On the weapon shaft of a combat robot, a gap must be filled between a clamp collar and a bearing's inner ring, so that the ring cannot creep inward. One a year.

- Shaft: 11.98 mm diameter, keyed along its whole length, turning at up to 15,070 rpm.
- Gap: 7.7 mm along the shaft.
- Collar: 26 mm outside diameter.
- Inner ring: 16 mm outside diameter. It turns inside needle rollers, which the spacer must not touch.
- The part slides on by hand from the shaft's end, after the key is in and before the inner ring. On its way it passes through the rollers, which leave a 16 mm opening.
- It passes no torque, only the light end load that keeps the parts in place.
- Grit and damp are present.

The gap sets the length at 7.7 mm. The rest is a plain ring, turned and parted off from stainless bar, which does not rust against the ground shaft.

The bore is 12.1 mm, 0.12 mm over the shaft, so the ring slides on by hand. It can then sit 0.06 mm off centre. At under 4 g that is about 0.2 g mm of imbalance, too little to matter.

The outside is 15 mm. This keeps it 0.5 mm inside the edge of the inner ring all round, clear of the rollers. It still leaves a wall of 1.45 mm and a 62 mm² face for the end load. With no torque to carry, it needs no keyway.

The part in FreeCAD (millimetres):

```python
"""Shaft spacer. Between the middle collar and the left inner ring"""

import FreeCAD as App
import Part
from FreeCAD import Vector

END_PLAY = 0.2
UPRIGHT_Y, UPRIGHT_T = 33, 4
UPRIGHT_OUT = UPRIGHT_Y + UPRIGHT_T
HUB_TAIL = 5
RACE_LENGTH = 20
CUP_OUT = 4
THRUST_T = 1.5
SHIM_BORE, SHIM_D = 12.1, 15
COLLAR_WIDTH = 10
COLLAR_Y = UPRIGHT_OUT + CUP_OUT + THRUST_T + END_PLAY
HUB_NOSE = COLLAR_Y - RACE_LENGTH  # from the robot's centre line to the near end of the inner ring
SHIM_LENGTH = HUB_NOSE - HUB_TAIL - COLLAR_WIDTH
bore = SHIM_BORE
d = SHIM_D
length = SHIM_LENGTH

part = Part.makeCylinder(d / 2, length)
hole = Part.makeCylinder(bore / 2, length + 2, Vector(0, 0, -1))

result = part.cut(hole)
Part.show(result)
```
